- Removable cover over the electronics hatch at the back of an outdoor robot, leaning 11° from upright, its outer face turned slightly up.
- Sits in a recess 367.4 × 327.4 mm, R50.7, 8 mm deep; clear opening inside it 326 × 286 mm.
- Datum, recess centre: twelve M4 rivet nuts, closed at the back and sealed under their heads, at (0, ±156), (±130, ±156), (±176, 0) and (±176, ±107), their Ø9 heads 2 mm above the recess floor.
- Seal: a foam strip 6 × 6 mm, which wants about a third of squeeze.
- Surround is PA6 and swells with moisture.
- Outer face flush with the surround.
- Cable plugs near the top reach to 15 mm behind that face.
- IP54; water must not stand in the recess. 150 N by hand in the middle.
- 150 a year.

Flush over nut heads 2 mm high in an 8 mm recess leaves 6 mm of thickness. I rout the panel from PA6 sheet, so it grows with its surround, and make it 366 × 326 mm for 0.7 mm of play round the edge.

The nut heads stop the panel, so the screws can't crush the foam. A groove 1.7 mm deep and 6.6 mm wide leaves the strip 3.7 mm of height: a squeeze of 38 % at the screws. The groove's middle runs 16 mm from the edge, inside the screw holes. These need no seals of their own, as the nuts are closed and sealed to the recess floor.

Rain that gets past the edge runs to four notches along the bottom and one at each lower corner. The notches alone don't drain it all: the hatch looks up by 11°, so the recess's lower wall falls inward, and on a plain wall water stands up to 8 × sin 11° = 1.5 mm deep. I therefore ask the surround's designer for a channel 9 mm wide in that wall below each of the four bottom notches, cut from nothing at the recess floor to 2 mm deep at the outer face. At 1.6 mm it would only be level; at 2 mm it falls outward by 3°, and leaves 0.5 mm of the surround's 2.5 mm rim. Until the surround has these channels, water stands in the recess and that need is missed.

The weak point is stiffness. Damp PA6 at about 1,200 N/mm² bows by some 7 mm under 150 N at the centre. That stays short of the plugs, but the seal under such a push is to be tested.

The part in CadQuery (millimetres):

```python
"""Rear panel."""

import math
import cadquery as cq

PANEL = (366, 326, 50)
PANEL_T = 6
GASKET_INSET = 16
GROOVE_W, GROOVE_DEPTH = 6.6, 1.7  # it is squeezed 38 % at the screws and 28 % or more between them
PANEL_SCREWS = [(x, y) for y in (-156, 156) for x in (-130, 0, 130)] + [(x, y) for x in (-176, 176) for y in (-107, 0, 107)]
PANEL_DRAINS = (-120, -40, 40, 120)
CLEAR = {2: 2.4, 2.5: 2.9, 3: 3.4, 4: 4.5, 5: 5.5, 6: 6.6, 8: 9}


def sin(angle):
    return math.sin(math.radians(angle))


def cos(angle):
    return math.cos(math.radians(angle))


def rounded(size, height, inset=0):
    """A plate on a rectangle (width, height, corner radius)."""
    return (
        cq.Workplane("XY")
        .rect(size[0] - 2 * inset, size[1] - 2 * inset)
        .extrude(height)
        .edges("|Z")
        .fillet(max(size[2] - inset, 2))
    )


def gasket_track(size, width, depth):
    """A band round a panel or cover of this size."""
    middle = (size[0] - 2 * GASKET_INSET, size[1] - 2 * GASKET_INSET, max(size[2] - GASKET_INSET, 12))
    return rounded(middle, depth, inset=-width / 2).cut(rounded(middle, depth, inset=width / 2))


def make_rear_panel():
    panel = rounded(PANEL, PANEL_T).cut(gasket_track(PANEL, GROOVE_W, GROOVE_DEPTH))
    panel = (
        panel.faces(">Z")
        .workplane(origin=(0, 0, PANEL_T))
        .pushPoints(PANEL_SCREWS)
        .hole(CLEAR[4])
    )
    # drain notches in the lower edge, each above where the surround still needs a channel, and in its corners
    corner_x, corner_y = PANEL[0] / 2 - PANEL[2] * (1 - cos(45)), PANEL[1] / 2 - PANEL[2] * (1 - sin(45))
    drains = cq.Workplane("XY").pushPoints([(x, -PANEL[1] / 2) for x in PANEL_DRAINS]).slot2D(9, 4).extrude(PANEL_T)
    panel = panel.cut(drains)
    for i in (-1, 1):
        notch = cq.Workplane("XY").center(i * corner_x, -corner_y).slot2D(9, 4, i * 45).extrude(PANEL_T)
        panel = panel.cut(notch)
    return panel


result = make_rear_panel()
```
